- Brings the reducer's torque into a mixing auger and, by a gear, to a second one.
- Datum: the hopper wall's outer face, outward positive, in mm.
- Auger hub: bore 90 H7, from −170 to −27, with two 25 mm keyways. The shaft enters it from outside, after the auger is in place.
- Seal lips: on 100 diameter between −24 and −12, and on 90 between 92 and 104.
- Gear: bore 90, from 18 to 78, with two 25 mm keyways.
- Bearing: 80 × 140 × 33, from 107 to 140.
- Reducer: hollow bore 75, from 150 to 292, with two 20 mm keyways.
- 7000 N m and 47 kN of thrust in a jam; 20 rpm.
- It must be removable years later.
- 12 a year.

Every diameter steps down outward from the 100 mm collar, so gear, bearing and reducer slide on in turn. I turn the shaft from heat-treated 42CrMo4, 453 mm long, and grind the hub seat and journal.

The reducer's end is the weakest. Two keyseats 7.5 mm deep leave a 60 mm core, and 7000 N m gives 165 N/mm² there, 0.52 of the yield in shear. Opposed pairs of keys halve the pressure at each fit.

Keys do not hold thrust, and no nut can be reached inside the auger. The hub seat is therefore ground to 90.08 mm for a shrink fit: chilled, the shaft slips in. At the least interference, 36 µm, the fit still holds about 80 kN. A shoulder passes outward thrust to the bearing and a 4 mm circlip inward thrust; a 3 mm circlip keeps the gear against the collar.

To draw so tight a fit, the outer end has an M24 thread, 36 mm deep, for a puller.

The model, in CadQuery:

```python
"""Drive shaft."""

import cadquery as cq

END_T = 10
GEAR_W = 60
TUBE_GAP = 5
TUBE_Y = END_T + TUBE_GAP
HUB_RECESS = 12
HUB_SEAT = 138
SEAT_D, COLLAR_D, DRIVE_D, DRIVE_L, FIT = 90, 100, 75, 140, 0.04
SHRINK = 0.08
MAIN_BEARING = (80, 140, 33)
PULLER = (24, 36, 46)  # thread in each shaft's outer end for a puller of class 10.9, good for 290 kN: size, tapped and drilled depth
HUB_KEY, GEAR_KEY, DRIVE_KEY = (25, 14, 125, 9), (25, 14, 56, 9), (20, 12, 125, 7.5)  # DIN 6885: width, height, length, depth in the shaft
COLLAR_Z, GEAR_Z = -TUBE_Y - HUB_RECESS, 18
HUB_KEY_Z, GEAR_KEY_Z = COLLAR_Z - HUB_SEAT / 2, GEAR_Z + GEAR_W / 2
CIRCLIPS = {90: (86.5, 3, 8.2), 80: (76.5, 4, 9.8), 50: (47, 3, 8), 25: (23.9, 1.2, 3), 20: (19, 1.2, 2.6), 47: (49.5, 1.75, 4.4)}  # DIN 471 and 472: groove, thickness, width; heavy type on the augers' bearings
CLIP_PLAY = 0.1
DRIVE_BEARING_Z = 107
DRIVE_END_Z = 148
DRIVE_KEY_Z = DRIVE_END_Z + DRIVE_L / 2
SIDES = (1, -1)
COARSE = {3: 0.5, 4: 0.7, 5: 0.8, 6: 1, 8: 1.25, 10: 1.5, 12: 1.75, 16: 2, 18: 1, 20: 2.5, 22: 1.5, 24: 3, 25: 1.5}


def stepped(start, steps, edge=1.0):
    """Points (r, z) along steps of (diameter, end), with every outside corner chamfered."""
    points = []
    for k, (diameter, end) in enumerate(steps):
        proud = [not 0 <= j < len(steps) or diameter - steps[j][0] > 2 * edge for j in (k - 1, k + 1)]
        r = diameter / 2
        points += [(r - edge, start), (r, start + edge)] if proud[0] else [(r, start)]
        points += [(r, end - edge), (r - edge, end)] if proud[1] else [(r, end)]
        start = end
    return points


def clip_groove(seat, z):
    """Seat diameter, groove diameter, start and width of a circlip's groove."""
    return seat, CIRCLIPS[seat][0], z, CIRCLIPS[seat][1] + CLIP_PLAY


HUB_END, GEAR_END = COLLAR_Z - HUB_SEAT, GEAR_Z + GEAR_W
HUB_SEAT_D = SEAT_D + SHRINK
JOURNAL_D = MAIN_BEARING[0] + 0.02
DRIVE_SHAFT = stepped(HUB_END, [(HUB_SEAT_D, COLLAR_Z), (COLLAR_D, GEAR_Z), (SEAT_D - FIT, DRIVE_BEARING_Z), (JOURNAL_D, DRIVE_END_Z), (DRIVE_D - FIT, DRIVE_END_Z + DRIVE_L)])
DRIVE_SHAFT_GROOVES = [clip_groove(SEAT_D, GEAR_END), clip_groove(MAIN_BEARING[0], DRIVE_BEARING_Z + MAIN_BEARING[2])]
DRIVEN_KEYSEATS = [(HUB_KEY_Z, HUB_KEY[2], HUB_KEY[0] - FIT, SEAT_D / 2 - HUB_KEY[3]), (GEAR_KEY_Z, GEAR_KEY[2] + GEAR_KEY[0], GEAR_KEY[0], SEAT_D / 2 - GEAR_KEY[3])]
DRIVE_KEYSEATS = [*DRIVEN_KEYSEATS, (DRIVE_KEY_Z, DRIVE_KEY[2], DRIVE_KEY[0] - FIT, DRIVE_D / 2 - DRIVE_KEY[3])]

shaft = (
    cq.Workplane("XZ")
    .polyline([(0, DRIVE_SHAFT[0][1]), *DRIVE_SHAFT, (0, DRIVE_SHAFT[-1][1])])
    .close()
    .revolve(360, (0, 0, 0), (0, 1, 0))
)

for seat, groove, z, width in DRIVE_SHAFT_GROOVES:
    shaft = shaft.cut(cq.Workplane("XY", origin=(0, 0, z)).circle(seat / 2 + 1).circle(groove / 2).extrude(width))

for z, length, width, floor in DRIVE_KEYSEATS:
    for side in SIDES:
        plane = cq.Plane(origin=(side * floor, 0, z), xDir=(0, 0, 1), normal=(side, 0, 0))
        shaft = shaft.cut(cq.Workplane(plane).slot2D(length, width).extrude(20))

shaft = shaft.faces(">Z").workplane(origin=(0, 0, 0)).cboreHole(PULLER[0] - COARSE[PULLER[0]], PULLER[0], PULLER[1], PULLER[2])

result = shaft
```
